Behind the platen of a wafer prober stands a column that carries the microscope's arm. Please design it.

Datum: the microscope's vertical axis and the machined pad on the iron base. The pad is 159 mm wide and reaches from 268 to 355 mm behind the axis. The arm's flat underside lies 323 mm above the pad and ends 337 mm behind the axis. Both can be drilled and tapped, but the arm's top is to stay free of screws.

The machine's cover is lowered over the column. Its opening, 133 mm above the pad, runs from 269.5 to 352 mm behind the axis and is 112 mm wide in front and 155 mm at the rear. From there up, a thin sheet will close the column's back.

The microscope weighs 15 N, which makes 15 x 0.271 = 4.1 Nm at the column's front, plus the arm's own weight. The image must not shake, and the column must come back to its place if it is taken off.

Quantity: 150 a year. Room at 18 to 28 °C.

Stiffness and a square stand matter here, as 4.1 Nm is no great load. The column takes nearly all the width the cover's opening allows: 110 mm in front and 151 mm at the rear.

A solid block of 151 x 80 x 323 mm would weigh over 10 kg, most of it to be milled away. I have it sand cast in A356 as a channel with 12 mm walls, open to the rear, with 2° of draft. The open back also lets a key reach the screws from inside, so none shows on the arm. Above the cover the rear edge leans forward, and a sheet closes it with four M3 screws.

Four M8 screws hold each end. Their seats are milled to leave 18 mm, so screws 35 mm long reach 17 mm into base and arm. Both ends and the seats are milled in one set-up, which keeps the arm parallel to the base.

Two 6 mm dowels in the foot, 84 mm apart, bring the column back to its place. It is painted after machining.

CAD program (CadQuery, mm):

```python
"""Column. The microscope's axis stands at x = 0, y = 231, the pad lies at z = 28, and +y points to the rear."""

from math import radians, tan
import cadquery as cq


def grid(us, vs):
    return [(u, v) for u in us for v in vs]


def slope(angle):
    return tan(radians(angle))


CLEAR = {2.5: 2.9, 3: 3.4, 4: 4.5, 5: 5.5, 6: 6.6, 8: 9}
SNUG = 0.02
DRAFT = 2
CAST_R = 3
COVER_TOP = 161
SHEET = 1.5
COLUMN_FOOT = 28
ARM_BOTTOM = 351
COLUMN_REAR, COLUMN_FRONT, ARM_HALF, NOSE_Y, NOSE_HALF = 568, 502, 73.5, 395, 29
COLUMN_HEEL = 583
COLUMN_BACK = cq.Plane(
    origin=(0, COLUMN_HEEL, COVER_TOP),
    xDir=(1, 0, 0),
    normal=(0, COVER_TOP - ARM_BOTTOM, COLUMN_REAR - COLUMN_HEEL),
)  # its z points into the column
COLUMN_SCREWS, COLUMN_WALL, COLUMN_END = grid((-28, 28), (527, 557)), 12, 18
COLUMN_DOWELS, COLUMN_SEAT = grid((-42, 42), (568,)), (86, 20, 517)  # width, height and floor of the screws' seats
COLUMN_BACK_SCREWS = [(-68, 24), (68, 24), (-65, 174), (65, 174)]


def column_plan(grow, front=COLUMN_FRONT, rear=COLUMN_REAR):
    half = lambda y: NOSE_HALF + (ARM_HALF - NOSE_HALF) * (y - NOSE_Y) / (COLUMN_REAR - NOSE_Y) + grow
    return [(-half(front), front), (half(front), front), (half(rear), rear), (-half(rear), rear)]


def column_form():
    """The column's outside."""
    return (
        cq.Workplane("XY", origin=(0, 0, COLUMN_FOOT))
        .polyline(column_plan(-1.5, rear=COLUMN_HEEL - SHEET))
        .close()
        .extrude(ARM_BOTTOM - COLUMN_FOOT)
        .edges("|Z")
        .edges("<Y")
        .fillet(4)
    )


def column_casting():
    """A channel that opens to the rear"""
    front, rear = COLUMN_FRONT + COLUMN_WALL, COLUMN_HEEL + 10
    bottom, top = COLUMN_FOOT + COLUMN_END + 5, ARM_BOTTOM - COLUMN_END - 5
    lean = (rear - front) * slope(DRAFT)
    side = (
        cq.Workplane("YZ")
        .polyline([(front, bottom), (rear, bottom - lean), (rear, top + lean), (front, top)])
        .close()
        .extrude(100, both=True)
    )
    hollow = (
        cq.Workplane("XY", origin=(0, 0, COLUMN_FOOT))
        .polyline(column_plan(-1.5 - COLUMN_WALL, front, rear))
        .close()
        .extrude(ARM_BOTTOM - COLUMN_FOOT)
        .intersect(side)
        .edges("not >Y")
        .fillet(CAST_R + 1)
    )
    behind = cq.Workplane(COLUMN_BACK).workplane(offset=SHEET).rect(400, 600).extrude(-50)
    return column_form().cut(behind).cut(hollow)


def column_seats():
    w, h, floor = COLUMN_SEAT
    return (
        cq.Workplane("XZ", origin=(0, floor, 0))
        .pushPoints([(0, COLUMN_FOOT + COLUMN_END + h / 2), (0, ARM_BOTTOM - COLUMN_END - h / 2)])
        .rect(w, h)
        .extrude(floor - COLUMN_HEEL)
        .edges("|Y")
        .fillet(8)
    )


foot = cq.Workplane("XY", origin=(0, 0, COLUMN_FOOT))
screws = foot.pushPoints(COLUMN_SCREWS).circle(CLEAR[8] / 2).extrude(ARM_BOTTOM - COLUMN_FOOT)
dowels = foot.pushPoints(COLUMN_DOWELS).circle((6 + SNUG) / 2).extrude(12)
back_screws = (
    cq.Workplane(COLUMN_BACK)
    .workplane(offset=SHEET)
    .pushPoints(COLUMN_BACK_SCREWS)
    .circle(3 / 2)
    .extrude(9)
)

result = column_casting().cut(column_seats()).cut(screws).cut(dowels).cut(back_screws)
```
